Design the removable cover over the front right corner of an indoor robot's electronics. The datum is the floor under the robot's centre: x right, y forward, z up.

- Below: a skirt corner with outer faces at x = 216 and y = 216, top at z = 148. A 5 mm rail stands on it, its outer face 212.5 mm out at the foot.
- Above: a deck at z = 258, a disc of 127 mm radius with an arm out over each panel. Two pegs hang from it at (98.7, 57) and (65.4, 93.4), with 8 mm necks and 16 mm heads whose upper faces are at z = 254.5.
- Beside: a front panel whose edge runs from x = 93 at z = 148 to x = 44 at z = 258, and a side panel likewise from y = 93 to 28.
- An M4 thread behind the right face at y = 178, z = 158, square to a face that leans in 19.5°.
- A voltage indicator in the top at (119, 134): body 68 x 30 mm, bezel 72 x 34 mm, latches for a 3 mm panel.
- At least 2,000 mm² of vents in front.
- Off with one screw; 60 °C storage; UV-C. 50 a year.

One screw is enough if everything else locates by sliding. The cover goes in diagonally. Two 9 mm slots in its top, open towards the robot's centre, pass the pegs' necks, and the 3 mm top rests on their heads. That leaves 0.5 mm under the deck. The lower rim sits outside the rail, which keeps it from being pushed in. A countersunk M4 screw in the right face then stops it sliding out.

The walls are 3 mm thick and lean in 19.5°, from 216 mm out at the skirt to 177 mm at the top. Printed upside down on its top face, the cover needs no support under those slopes. PETG bears the storage heat, and paint shields it from UV-C.

The edges stay 0.5 mm off both neighbouring panels. The indicator's window is 68.4 x 30.4 mm, so its bezel covers the gap. Six upright slots, 5 mm wide and 84 mm long, open about 2,490 mm² in the front face.

The part in FreeCAD (millimetres):

```python
"""Meter shoulder. The origin is the brief's, but here the robot's front faces -y and its right is -x."""

import math
import FreeCAD as App
import Part
from FreeCAD import Vector

CLEAR = {3: 3.4, 4: 4.5, 5: 5.5, 6: 6.6}  # clearance holes
SINK = {4: 9, 5: 11.2}  # countersinks for ISO 10642
BASE, CORNER_R, WALL, SEAM = 432, 6, 3, 0.5
BELT_Z = 148
PANEL_W = 186
COVER_SCREW = (178, 158)
SHOULDER_Z, SHOULDER_W, SHOULDER_R = 258, 354, 4
COVER_Z = SHOULDER_Z - SEAM  # the shoulders slide in under the deck
VENT_X, VENT_PITCH, VENTS, VENT_W, VENT_Z = 104, 11, 6, 5, (155, 239)
FRONT_TOP = 88
SIDE_TOP = 56
SHOULDER_IN = 106
PEGS = [(114, -30), (114, -55)]
PEG_NECK = 8
METER_AT = (-119, -134)
METER_BODY = (68, 30, 16)
ORIGIN, X, Z = Vector(0, 0, 0), Vector(1, 0, 0), Vector(0, 0, 1)


def polar(r, angle):
    return r * math.cos(math.radians(angle)), r * math.sin(math.radians(angle))


def slot(length, width):
    """A slot's face in XY, centred on the origin and lying along x."""
    r = width / 2
    a = length / 2 - r
    outline = [
        Part.LineSegment(Vector(-a, -r, 0), Vector(a, -r, 0)),
        Part.Arc(Vector(a, -r, 0), Vector(a + r, 0, 0), Vector(a, r, 0)),
        Part.LineSegment(Vector(a, r, 0), Vector(-a, r, 0)),
        Part.Arc(Vector(-a, r, 0), Vector(-a - r, 0, 0), Vector(-a, -r, 0)),
    ]
    return Part.Face(Part.Wire([c.toShape() for c in outline]))


SHOULDER_LEAN = (BASE - SHOULDER_W) / 2 / (SHOULDER_Z - BELT_Z)
SHOULDER_WALL = WALL * math.hypot(1, SHOULDER_LEAN)  # measured level


def on_shoulder(x):
    """The place of a cover screw on the shoulders' front face, with z pointing out of it."""
    z = COVER_SCREW[1]
    return App.Placement(
        Vector(x, SHOULDER_LEAN * (z - BELT_Z) - BASE / 2, z),
        App.Rotation(X, 90 - math.degrees(math.atan(SHOULDER_LEAN))),
    )


def leaning_block(width, top, corner_r):
    """A square block from the belt up to top, with leaning sides and rounded corners."""
    wires = []
    for z in (BELT_Z, top):
        h = width / 2 - SHOULDER_LEAN * (z - BELT_Z)
        wires.append(Part.makePolygon([Vector(x, y, z) for x, y in ((-h, -h), (h, -h), (h, h), (-h, h), (-h, -h))]))
    block = Part.makeLoft(wires, True)
    corners = [e for e in block.Edges if BELT_Z + 1 < e.CenterOfMass.z < top - 1]
    return block.makeFillet(corner_r, corners)


def shoulder():
    """The vented shoulder at the front left: a cover that slides out over its corner."""
    outside = leaning_block(BASE, COVER_Z, CORNER_R)
    outside = outside.makeFillet(SHOULDER_R, [e for e in outside.Edges if e.CenterOfMass.z > COVER_Z - 0.01])
    room = leaning_block(BASE - 2 * SHOULDER_WALL, COVER_Z - WALL, CORNER_R - WALL)
    part = outside.cut(room)

    openings = [Part.makeCylinder(SHOULDER_IN, WALL, Vector(0, 0, COVER_Z - WALL))]
    for at in PEGS:
        x, y = polar(*at)
        peg_slot = slot(40, PEG_NECK + 2 * SEAM).extrude(Vector(0, 0, WALL))
        peg_slot = peg_slot.translated(Vector(PEG_NECK / 2 + 2 - 40 / 2, 0, 0)).rotated(ORIGIN, Z, -45)
        openings.append(peg_slot.translated(Vector(x, y, COVER_Z - WALL)))
    part = part.cut(openings)

    for top, angle in ((FRONT_TOP, 0), (SIDE_TOP, -90)):  # what lies between two trapezoid panels
        foot, head = PANEL_W / 2 + SEAM, top / 2 + SEAM
        points = [(foot, 0), (foot, BELT_Z), (head, SHOULDER_Z), (BASE, SHOULDER_Z), (BASE, 0), (foot, 0)]
        view = Part.Face(Part.makePolygon([Vector(x, -BASE, z) for x, z in points]))
        part = part.common(view.extrude(Vector(0, 2 * BASE, 0)).rotated(ORIGIN, Z, angle))

    vent = slot(VENT_Z[1] - VENT_Z[0], VENT_W).extrude(Vector(0, 0, 60))
    vent = vent.rotated(ORIGIN, Z, 90).rotated(ORIGIN, X, 90)
    part = part.cut([
        vent.translated(Vector(VENT_X + k * VENT_PITCH, 10 - SHOULDER_W / 2, sum(VENT_Z) / 2)) for k in range(VENTS)
    ])

    hole_r, sink_r = CLEAR[4] / 2, SINK[4] / 2
    hole = Part.makeCylinder(hole_r, WALL + 1, ORIGIN, -Z)
    sink = Part.makeCone(sink_r, hole_r, sink_r - hole_r, ORIGIN, -Z)
    place = App.Placement(ORIGIN, App.Rotation(Z, 90)) * on_shoulder(-COVER_SCREW[0])
    return part.cut(hole.fuse(sink).transformed(place.toMatrix()))


part = shoulder().mirror(ORIGIN, X)
meter_l, meter_w = METER_BODY[0] + 0.4, METER_BODY[1] + 0.4
part = part.cut(Part.makeBox(
    meter_l, meter_w, WALL,
    Vector(METER_AT[0] - meter_l / 2, METER_AT[1] - meter_w / 2, COVER_Z - WALL),
))

result = part
Part.show(result)
```
